- In a helium compressor, a 60 kg capsule stands on rubber buffers. Its head must be held sideways, or a bump bends the copper pipes. It must stay free to bounce.
- Datum: back of the cabinet's instrument plate, at the middle of its top edge, seen from the capsule.
- Hold the capsule at a point 127.5 right, 120.5 out from the plate and 44 down. A rubber grommet sits there, 36 across, for a 26 hole in 2 mm sheet.
- The plate is 1.5 mm steel. Its back is free between posts at 207 to either side, 3 to 58 down.
- A lifting lug on the capsule reaches up to 52 down.
- Load: a 1 g bump gives 590 N on the capsule. Its centre of mass is midway between buffers and grommet, so about 300 N comes here, in any level direction.
- 1,200 a year.

A level sheet is stiff in its own plane and soft across it. That suits this task: it holds the head sideways and gives a little as the capsule bounces. So the stay is a flat shelf with one upright flange, laser cut and folded from mild steel, spot-welded to the plate and coated with it.

The grommet asks for 2 mm sheet and a 26 hole. The arm is 54 wide at its tip, before the corners are rounded, and 14 is left in front of the hole. Across the hole's middle it is 81 wide, which leaves 31 and 24 at the sides: pulled straight out, the sheet there sees 300 / ((31 + 24) × 2) = 2.7 MPa. From there the arm widens to 180 at its root, because a sideways push bends it most there.

The plate is thin and would bow under a pull at one spot. The flange therefore runs along 390 of it, 20 high, with a shelf 20 deep even where there is no arm. 

The shelf's underside lies 45 down, which leaves 7 over the lifting lug.

CAD program (build123d, mm):

```python
"""Capsule stay. Spot-welded behind the instrument plate: it holds the capsule's head sideways, so that a bump doesn't bend the pipes. Origin on its outer corner, in the cabinet's middle, 45 below the brief's datum; z is up, and the arm points to -y."""

import math
from types import SimpleNamespace as Sizes
from build123d import *

Y = Vector(0, 1, 0)
Z = Vector(0, 0, 1)
CUT = Mode.SUBTRACT
SHEET = 1.5
SHEET_BEND = 1.5
RECESS_DEPTH = 24
FRAME_T = 2
RAIL_Y = RECESS_DEPTH + SHEET
POST = Sizes(rear=RAIL_Y + FRAME_T, front=487.5, wide=47.5, narrow=16.5, shoulder=568, high=598, foot=25, holes=(463, 586), hole_in=10.5)
CAPSULE_X, CAPSULE_Y = 105, 328
STAY = Sizes(circle=90, angle=60, z=640, left=-190, right=200, root=20, strip=20, flange=20, eye=54)  # z: its underside, over the floor
STAY_GROMMET = Sizes(d=36, high=20, groove=26, bore=16, float=1)


def block(x0, x1, y0, y1, z0, z1, mode=Mode.ADD):
    with Locations(((x0 + x1) / 2, (y0 + y1) / 2, (z0 + z1) / 2)):
        Box(abs(x1 - x0), abs(y1 - y0), abs(z1 - z0), mode=mode)


def circle_of(d, angles):
    return [(d / 2 * math.cos(math.radians(a)), d / 2 * math.sin(math.radians(a))) for a in angles]


def fold(start, end, out, up, leg, t=SHEET, radius=SHEET_BEND, ears=(0, 0)):
    """A bend of 90 degrees and its flange. start, end: where the outer faces would meet; out: away from the flat; up: along the flange; ears widen the flange past the bend."""
    start, end, knee = Vector(start), Vector(end), radius + t
    along, plane = (end - start).normalized(), Plane(origin=start, x_dir=out, z_dir=out.cross(up))
    with BuildSketch(plane) as bend:
        with Locations((-knee, knee)):
            Circle(knee)
            Circle(radius, mode=CUT)
            Rectangle(knee, knee, align=(Align.MIN, Align.MAX), mode=Mode.INTERSECT)
    extrude(bend.sketch, amount=(end - start).length, dir=along)
    near, far = start - along * ears[0] + up * knee, end + along * ears[1] + up * leg - out * t
    block(near.X, far.X, near.Y, far.Y, near.Z, far.Z)


STAY_AT = circle_of(STAY.circle, [STAY.angle])[0]

s, eye = STAY, Vector(CAPSULE_X + STAY_AT[0], CAPSULE_Y + STAY_AT[1] - POST.front)
tip = eye.Y - s.eye / 2
with BuildPart() as part:
    with BuildSketch() as shelf:
        Polygon((s.left, -2 * FRAME_T), (s.left, -s.strip), (s.root, -s.strip), (eye.X - s.eye / 2, tip), (eye.X + s.eye / 2, tip), (s.right, -s.strip), (s.right, -2 * FRAME_T), align=None)
        fillet([v for v in shelf.vertices() if s.left + 1 < v.X < s.right - 1], s.strip)
        with Locations(eye):
            Circle(STAY_GROMMET.groove / 2, mode=CUT)
    extrude(amount=FRAME_T)
    fold((s.left, 0, 0), (s.right, 0, 0), Y, Z, s.flange, FRAME_T, FRAME_T)

result = part.part
```
